We need 120 axles a year for the front idlers of a rubber-tracked underwater machine. The axle stands still while the wheel turns on two 32005 tapered bearings (25 x 47 x 15 mm). From the axle's middle, their inner rings start at 6.56 mm on each side, with a 0.5 mm shim behind each. Seal collars of 24 mm bore are pressed on from both ends, cover 21.56 to 47.06 mm, and seal on O-rings inside their bores. Beyond them the axle lies in 20 mm slots in the 7.94 mm arms of a yoke, and an M12 screw at each end clamps a guide block against the arm. The belt can press the wheel back with 16.8 kN. Oil surrounds the bearings; the ends stand in silty water.

Bending decides the steel. Each yoke arm carries 8.4 kN about 37 mm outside the middle of a bearing, so the 25 mm section sees 310 N m / 1,534 mm³ = 202 MPa. I turn the axle from quenched and tempered 42CrMo4 and grind its seats.

A 30 mm shoulder, 12.1 mm long, stands between the shims. The bearing seats are 25.01 mm. The collars' lands are 24.03 mm, tight in a 24 mm bore yet small enough for the bearings to pass over freely. Each land ends in a 2.5 mm cone, so that the O-ring isn't cut as it goes on.

A grinding wheel can't leave a sharp corner between a bearing seat and the shoulder: its radius would hold the shim off the shoulder. So each of these two corners has an undercut 2.5 mm wide, 0.3 mm deep in the seat and 0.2 mm deep in the shoulder's face, with 0.6 mm radii. Cut into the seat alone, it would leave its radius standing 0.3 mm above the seat, under the shim's edge. The 24.4 mm section left there sees 310 N m / 1,428 mm³ = 217 MPa, which this steel bears.

The journals are 19.9 mm for the 20 mm slots. They stop 0.2 mm short of the arms' outer faces, so the screws clamp the guide blocks on the yoke and not on the axle's end. The M12 threads are 24 mm deep, and the exposed ends are zinc plated.

The part in CadQuery (millimetres):

```python
"""Idler axle."""

from math import radians, tan
import cadquery as cq

T8 = 7.94
SIDES = (-1, 1)
JOURNAL_FIT = 0.01
LEAD_IN = 2.5
THREADS = {4: (0.7, 3.3), 5: (0.8, 4.2), 6: (1, 5), 8: (1.25, 6.8), 10: (1.5, 8.5), 12: (1.75, 10.2), 14: (2, 12), 13.16: (1.337, 11.8), 16.66: (1.337, 15.08)}  # pitch, tap drill
WHEEL_BEARING, IDLER_BEARING = (25, 47, 12), (25, 47, 15)  # the track rollers' 6005, whose 25 mm bore sets the seat here too; the idler's 32005, back to back, C0 32 kN against 8.4 on each
WHEEL_SEAL = (38, 51, 20)
BEARING_SHIM = 0.5
WHEEL_COLLAR_BACK = 14.5
WHEEL_COLLAR_FIT = 0.03
AXLE_D = 30
AXLE_LAND = 24
AXLE_JOURNAL = 19.9
UNDERCUT_R, UNDERCUT_DEPTHS, UNDERCUT_RUN = 0.6, (0.3, 0.2), 1.6  # the tool's round nose, its depths in the seat and in the shoulder's face, and its way along the axle: 2.5 wide in all
AXLE_TAP, AXLE_TAP_DEPTH = 12, 24
YOKE_W = 110


def turned(*corners):
    """A turned piece from the corners (diameter, z) of its half section."""
    return cq.Workplane("XZ").polyline([(d / 2, z) for d, z in corners]).close().revolve(360, (0, 0, 0), (0, 1, 0))


def tap(top, d, depth):
    """The cutter for a blind thread down from z = top, drilled two pitches deeper, with the drill's point."""
    pitch, core = THREADS[d]
    drilled = depth + 2 * pitch
    tip = drilled + core / 2 / tan(radians(59))
    return turned((0, top), (d, top), (d, top - depth), (core, top - depth), (core, top - drilled), (0, top - tip))


def seal_depth(seal):
    """From the plane of a face seal's lapped faces to the floor of either pocket."""
    return seal[2] / 2 + 1


def lead_in(d, end):
    """The end of a land, over which an O-ring is pushed."""
    return [(d, end - LEAD_IN), (d - 1.6, end)]


IDLER_AXLE_L = YOKE_W - 2 * T8
IDLER_JOURNAL_L = T8 - 0.2
IDLER_SEAL_Z = IDLER_AXLE_L / 2 - WHEEL_COLLAR_BACK
IDLER_SEAT = IDLER_SEAL_Z - seal_depth(WHEEL_SEAL) - IDLER_BEARING[2]

half = IDLER_AXLE_L / 2
top = half + IDLER_JOURNAL_L
shoulder = IDLER_SEAT - BEARING_SHIM

# the bearing's seat and the collar's land, with a cone between them
step = IDLER_SEAL_Z - seal_depth(WHEEL_SEAL)
seat = WHEEL_BEARING[0] + JOURNAL_FIT
land = AXLE_LAND + WHEEL_COLLAR_FIT

chamfer = 1
end = [(AXLE_JOURNAL, half), (AXLE_JOURNAL, top - chamfer), (AXLE_JOURNAL - 2 * chamfer, top)]
side = [(AXLE_D, shoulder), (seat, shoulder), (seat, step - 1), (land, step), *lead_in(land, half), *end, (0, top)]
piece = turned(*[(d, -z) for d, z in side[::-1]], *side)

# undercuts, so that the seats can be ground and the shims lie flat on the shoulder
undercuts = (
    cq.Workplane("XZ")
    .pushPoints([(seat / 2 - UNDERCUT_DEPTHS[0] + UNDERCUT_R, way * (shoulder - UNDERCUT_DEPTHS[1] + UNDERCUT_R + UNDERCUT_RUN / 2)) for way in SIDES])
    .slot2D(UNDERCUT_RUN + 2 * UNDERCUT_R, 2 * UNDERCUT_R, 90)
    .revolve(360, (0, 0, 0), (0, 1, 0))
)

thread = tap(top, AXLE_TAP, AXLE_TAP_DEPTH)

result = piece.cut(undercuts).cut(thread).cut(thread.mirror("XY"))
```
